- Drives one track of a small toy robot, at up to 144 rpm and 62 mN m.
- Track: rigid links at 12 mm pitch. Each hinge has a round barrel, 4 mm thick, for the wheel to push. The webs beside it leave 5 mm. The link's plate passes 2.4 mm outside the hinge line.
- Twelve links' worth of track must pass per turn, which the gearing and the robot's ride height assume.
- Links can arrive up to 0.8 mm off to one side.
- Axle: cross-shaped, 4.8 mm across with 1.8 mm ribs. The wheel is pushed on by hand and must stay on.
- Along the axle, with the track's middle as datum, the neighbours' faces are 4.05 mm inward and 4.1 mm outward.
- Indoor floors, some dust, no grease.
- 100,000 a year.

Twelve links a turn means twelve teeth on a pitch radius of 6/sin 15° = 23.2 mm. The pull is then 62/23.2 = 2.7 N, light enough for moulded ABS.

Each barrel sits in a round seat of 2.3 mm radius, 0.3 mm larger than itself. The flanks follow the arc on which the next barrel swings in. The tips stand 1.5 mm over the hinge line and clear the link's plate by 0.9 mm.

The teeth are 4.2 mm wide in the 5 mm gap. Over their top 2 mm both sides taper at 35 degrees, 1.4 mm each, which catches a link that is 0.8 mm off and draws it in.

The web is 2 mm thick, with six 8 mm holes that leave 4 mm spokes. The hub is 7.8 mm long and fits between its neighbours. Its cross hole measures 4.74 mm over the gripped ribs, so it squeezes the axle slightly.

The mould parts through the middle of the teeth, which suits the taper on both sides.

The model, in build123d:

```python
"""Sprocket."""

import math
from functools import cache
from build123d import *

U = 8
WIDE = 7.4
THICK = 7.8
HOLE = 4.9
BORE_DEEP = 0.8
CROSS = 4.7
CROSS_RIB = 1.9
WHEEL_CROSS = 4.74  # over the two gripped ribs: 0.06 less than the axle
DRAFT = 0.7
EYE = WIDE / 2
LINK_PITCH = 12
BARREL = 4
SPROCKET_TEETH = 12
TOOTH_WIDE = 4.2
TOOTH_LEAD, TOOTH_TAPER = 2, 35  # both sides of a tooth taper over that height, and draw a link that comes in askew onto the wheel
SEAT_PLAY = 0.3


def step(at, length, angle):
    return at[0] + length * math.cos(math.radians(angle)), at[1] + length * math.sin(math.radians(angle))


def heading(a, b):
    return math.degrees(math.atan2(b[1] - a[1], b[0] - a[0]))


def pitch_radius(teeth):
    return LINK_PITCH / 2 / math.sin(math.pi / teeth)


def turned(*profile):
    """A solid of revolution about Z through (radius, z) points."""
    with BuildPart() as solid:
        with BuildSketch(Plane.XZ):
            Polygon(*profile, align=None)
        revolve(axis=Axis.Z)
    return solid.part


def cross_grip(across=CROSS):
    with BuildSketch() as section:
        Rectangle(U, CROSS_RIB)
        Circle(across / 2, mode=Mode.INTERSECT)
        with BuildLine():  # the other two ribs have room
            Polyline((-CROSS_RIB / 2, 2.25), (-0.5, HOLE / 2), (0.5, HOLE / 2), (CROSS_RIB / 2, 2.25), (CROSS_RIB / 2, -2.25), (0.5, -HOLE / 2), (-0.5, -HOLE / 2), (-CROSS_RIB / 2, -2.25), close=True)
        make_face()
    return section.sketch


@cache
def cross_hole(thick=THICK, across=CROSS):
    """The cross-shaped axle hole, centred on z = 0. It has a lead-in 0.8 deep at both ends, and grips over the 6.2 between them."""
    grip = min(thick, THICK) / 2 - BORE_DEEP
    with BuildPart() as hole:
        extrude(cross_grip(across), thick / 2, both=True)
        for way in (1, -1):
            add(turned((0, way * grip), (2.55, way * grip), (2.65, way * thick / 2), (0, way * thick / 2)))
    return hole.part


teeth = SPROCKET_TEETH

radius, seat, half = pitch_radius(teeth), BARREL / 2 + SEAT_PLAY, 180 / teeth
here, ahead = (radius, 0), step((0, 0), radius, 2 * half)
flank = [step(ahead, LINK_PITCH - seat, heading(ahead, here) + a) for a in (0, 6, 11 if teeth < 8 else 9)]
turn = lambda p, a: step((0, 0), math.hypot(*p), heading((0, 0), p) + a)
other = [turn((x, -y), 2 * half) for x, y in flank[::-1]]
with BuildPart() as piece:
    with BuildSketch():
        with BuildLine():
            for k in range(teeth):
                a = half * (2 * k + 1)
                ThreePointArc(turn((flank[0][0], -flank[0][1]), a), turn((radius - seat, 0), a), turn(flank[0], a))
                ThreePointArc(*[turn(p, a) for p in flank])
                Line(turn(flank[2], a), turn(other[0], a))
                ThreePointArc(*[turn(p, a) for p in other])
        make_face()
    extrude(amount=TOOTH_WIDE / 2, both=True)
    rim, face = math.hypot(*flank[2]) - TOOTH_LEAD, TOOTH_WIDE / 2
    add(turned((0, -face), (rim, -face), (rim + face / math.tan(math.radians(TOOTH_TAPER)), 0), (rim, face), (0, face)), mode=Mode.INTERSECT)
    with BuildSketch():  # dished to an even wall between rim and hub
        Circle(radius - seat - 2)
    pocket = extrude(amount=TOOTH_WIDE / 2 - 1, mode=Mode.PRIVATE)
    with Locations((0, 0, 1), (0, 0, -TOOTH_WIDE / 2)):
        add(pocket, mode=Mode.SUBTRACT)
    with BuildSketch():
        Circle(EYE)
    extrude(amount=THICK / 2, both=True, taper=DRAFT)
    add(cross_hole(THICK, WHEEL_CROSS), mode=Mode.SUBTRACT)
    if radius > 2 * U:
        with PolarLocations(1.5 * U, 6):
            Cylinder(4, THICK, mode=Mode.SUBTRACT)

result = piece.part
```
